To square a plane's edge, a thumb lever under the iron swings it sideways through this piece, which sits on the lever and engages the iron's 11 mm wide slot. With the lever's upper face as datum, the iron lies from 0.3 to 2.3 mm above it with a chipbreaker directly on top; the lever is 1.5 mm thick, slides on a flat floor, and has a 4 mm hole with a 90 degree countersink, 5.4 mm wide, in its underside. The iron slides and tilts around the piece, a hard push of the thumb loads it sideways with about 400 N, and 3,000 a year are wanted for dry workshops.

The slot must slide past this piece and also tilt on it, so its working part is round: a disc 10.6 mm across, with 0.4 mm of play in the 11 mm slot. It is 1.8 mm thick. That reaches 1.5 mm into the iron and stays 0.5 mm below the chipbreaker.

A 4 mm spigot passes through the lever and is peened into the countersink, flush with the underside, so the lever can still slide on its floor. The spigot's 12.6 mm² carry 400 N at 32 MPa. Soft cold-heading steel suits both steps, as it is headed to shape and then peened without cracking.

The model, in CadQuery:

```python
"""Lateral disc."""

import cadquery as cq

DISC_D = 10.6
DISC_T = 1.8
SPIGOT_D = 4
SPIGOT_HEAD = 5.4
LATERAL_T = 1.5

r, head = SPIGOT_D / 2, SPIGOT_HEAD / 2

result = (
    cq.Workplane("XZ")
    .polyline([
        (0, DISC_T),
        (DISC_D / 2, DISC_T),
        (DISC_D / 2, 0),
        (r, 0),
        (r, head - r - LATERAL_T),
        (head, -LATERAL_T),
        (0, -LATERAL_T),
    ])
    .close()
    .revolve(360, (0, 0, 0), (0, 1, 0))
)
```
